Five control boxes of a shopping robot need a common carrier, so that they can be wired on the bench and fitted as one unit. It goes upright on the backs of two posts, 20 mm wide. From the carrier's centre (x across, z up), their M3 threads are at x ±80, z ±165.

Boxes, width x height, centre, and spacing of their two level M4 threads:
- computer 110 x 100, (0, 120), 90
- safety controller 100 x 70, (0, 20), 80
- motion controller 100 x 60, (0, -60), 80
- two drivers 56 x 46, (±32, -135), 40

The threads are in the boxes' backs, 8 mm deep. A moving lead from the basket crosses at (-61, 0), in a grommet for a 12 mm hole. The boxes weigh 640 g together and are shaken on pavements. 50 a year.

The load is small, so I chose a flat plate. I laser-cut it from 1.5 mm 5052, without folds: both faces stay free for screws and boxes.

Held only by the four screws at its ends, 330 mm apart in height, such a plate is too limp for pavements. With some 100 mm of sheet left across and 0.8 kg spread over it, its own weight included, it bows about 2 mm at 1 g and swings at about 13 Hz, which paving can excite at walking pace. So each side of the waist has an ear 30 mm high, out to the full width, with a 3.4 mm hole at (±80, 0) for a third pair of post screws. That halves the span and lifts the swing to about 50 Hz. The brief's posts have no thread there, so I ask their designer for one more M3 thread in each, at z 0.

The plate is 196 x 370. The ends keep that full width round their four post screws. Between them, over 300 mm, it narrows to 144 except at the ears, since the outermost box screws, those of the drivers, are 104 apart. A window behind each box leaves 10 mm from its edge to the screw's centre. Together, waist and windows take away more than a third of the sheet.

The boxes are screwed on from the front before the shelf goes onto the posts. An M4 x 8 screw passes 1.5 mm of sheet and enters 6.5, short of the thread's end. The 12 mm grommet hole lies just beside the safety controller, so the basket's lead never rubs on a cut edge.

The model, in build123d:

```python
"""Electronics shelf, drawn lying flat: y is the brief's z, the face at z = 0 goes on the posts, and the boxes stand on the other."""

from build123d import *

MAST_X = 80
SHELF = (196, 370, 1.5)
SHELF_SCREWS_Z = (-165, 0, 165)  # the middle pair keeps the sheet from swinging
SHELF_LEAD_X = -61
GROMMET_HOLE = 12
SHELF_WAIST, SHELF_LAND, SHELF_EAR = (144, 300), 10, 30
SHELF_UNITS = {"Computer": ((110, 100, 40), (0, 120), 90), "Safety controller": ((100, 70, 30), (0, 20), 80), "Motion controller": ((100, 60, 22), (0, -60), 80),
               "Lift driver": ((56, 46, 20), (-32, -135), 40), "Light driver": ((56, 46, 16), (32, -135), 40)}
KEEL_UNITS = {"Contactor": ((50, 36, 48), (-55, -165), 36), "Converter": ((100, 60, 28), (35, -165), 80), "Brake chopper": ((100, 40, 25), (0, -235), 80)}
CLEAR = {2: 2.4, 3: 3.4, 4: 4.5, 5: 5.5, 6: 6.6, 8: 9}
SIDES = (-1, 1)
SHELF_SCREWS = [(s * MAST_X, z) for s in SIDES for z in SHELF_SCREWS_Z]
SHELF_UNIT_SCREWS, KEEL_UNIT_SCREWS = ([(x + s * apart / 2, y) for _, (x, y), apart in units.values() for s in SIDES] for units in (SHELF_UNITS, KEEL_UNITS))


def holes(points, d, z0, z1, plane=Plane.XY):
    for x, y in points:
        add(Solid.make_cylinder(d / 2, abs(z1 - z0), Plane(plane.from_local_coords((x, y, min(z0, z1))), z_dir=plane.z_dir)), mode=Mode.SUBTRACT)


def rounded(w, h, r, x=0, y=0, z=0):
    with BuildSketch(Plane.XY.offset(z)) as sketch:
        with Locations((x, y)):
            RectangleRounded(w, h, r)
    return sketch.sketch


with BuildPart() as shelf:
    with BuildSketch():
        RectangleRounded(SHELF[0], SHELF[1], 8)
        for s in SIDES:
            for t in SIDES:  # between the two cuts of a side stands the ear for its middle post screw
                add(rounded(SHELF[0], (SHELF_WAIST[1] - SHELF_EAR) / 2, 12, x=s * (SHELF[0] + SHELF_WAIST[0]) / 2, y=t * (SHELF_WAIST[1] + SHELF_EAR) / 4), mode=Mode.SUBTRACT)
        for (_, high, _), at, apart in SHELF_UNITS.values():
            add(rounded(apart - 2 * SHELF_LAND, high - 2 * SHELF_LAND, 5, *at), mode=Mode.SUBTRACT)
    extrude(amount=SHELF[2])
    holes(SHELF_SCREWS, CLEAR[3], 0, SHELF[2])
    holes(SHELF_UNIT_SCREWS, CLEAR[4], 0, SHELF[2])
    holes([(SHELF_LEAD_X, 0)], GROMMET_HOLE, 0, SHELF[2])

result = shelf.part
```
